- Links a dolly's handle tube to the bracket on its axle, and comes apart for shipping.
- Positions are from the axle's centre, along the handle. The axle's radius is 13.5 mm.
- Front: fits under a bracket that ends at 100 mm and is 38 mm wide inside; two M10 bolts at 52 and 84, nuts below.
- Rear: a 30 mm square tube with 5 mm corner radii, from 105 mm on, lies against its underside; two M10 through bolts at 235 and 275.
- A 30 mm wide brace lies on top, its knee at 205.
- Allow 0.5 mm a side between coated pieces.
- Worst bending: 380 N m at 205 mm, shared with the tube (second moment 36,000 mm⁴, same stiffness). No set at 1.5 times.
- Outdoors; 30,000 a year.

The tube needs 31 mm inside and the bracket allows 37 mm outside, which leaves 3 mm for each wall. A channel open downward fits between them, and lets the front nuts be reached from below.

Its sides are 33 mm deep, flush with the tube's underside. The section's second moment is then about 31,000 mm⁴, so it takes 46 % of the 380 N m: 175 N m, or 118 MPa at the lower edges. Carrying it all would mean 257 MPa, and 386 at proof load, too much even for S355. I choose S355, as the share depends on how snugly the tube bears.

It starts at 32 mm, clear of the axle, and ends at 297 mm, 22 mm behind the last bolt. A progressive die pierces the four 11 mm holes and forms the channel with 3 mm inside radii.

The part in FreeCAD (millimetres):

```python
"""Connector. x runs along the handle from the axle's centre; z = 0 is the connector's top, 13.5 mm above that centre."""

import FreeCAD as App
import Part
from FreeCAD import Vector

PLAY = 0.5
HOLE = {8: 9, 10: 11, 12: 13.5, 18: 20}  # clearance holes by thread (ISO 273)
HANDLE_W = 30
CHANNEL_T, CHANNEL_BEND = 3, 3
CONNECTOR_TO, CONNECTOR_H = 297, HANDLE_W + CHANNEL_T
CONNECTOR_FROM = 32
CONNECTOR_W = HANDLE_W + 2 * (PLAY + CHANNEL_T)
BRACKET_BOLTS, HANDLE_BOLTS = (52, 84), (235, 275, 515)
CONNECTOR_BOLTS = BRACKET_BOLTS + HANDLE_BOLTS[:2]


def rounded_bar(width, height, radius):
    """A bar along the connector, standing on its lower edge, with rounded top edges."""
    length = CONNECTOR_TO - CONNECTOR_FROM
    bar = Part.makeBox(length, width, height, Vector(CONNECTOR_FROM, -width / 2, -CONNECTOR_H))
    middle = -CONNECTOR_H + height / 2
    top_edges = [e for e in bar.Edges if e.BoundBox.XLength > 1 and e.CenterOfMass.z > middle]
    return bar.makeFillet(radius, top_edges)


outside = rounded_bar(CONNECTOR_W, CONNECTOR_H, CHANNEL_BEND + CHANNEL_T)
inside = rounded_bar(CONNECTOR_W - 2 * CHANNEL_T, CONNECTOR_H - CHANNEL_T, CHANNEL_BEND)

holes = [
    Part.makeCylinder(HOLE[10] / 2, CONNECTOR_H + 1, Vector(x, 0, -CONNECTOR_H))
    for x in CONNECTOR_BOLTS
]

result = outside.cut(inside).cut(holes)
Part.show(result)
```
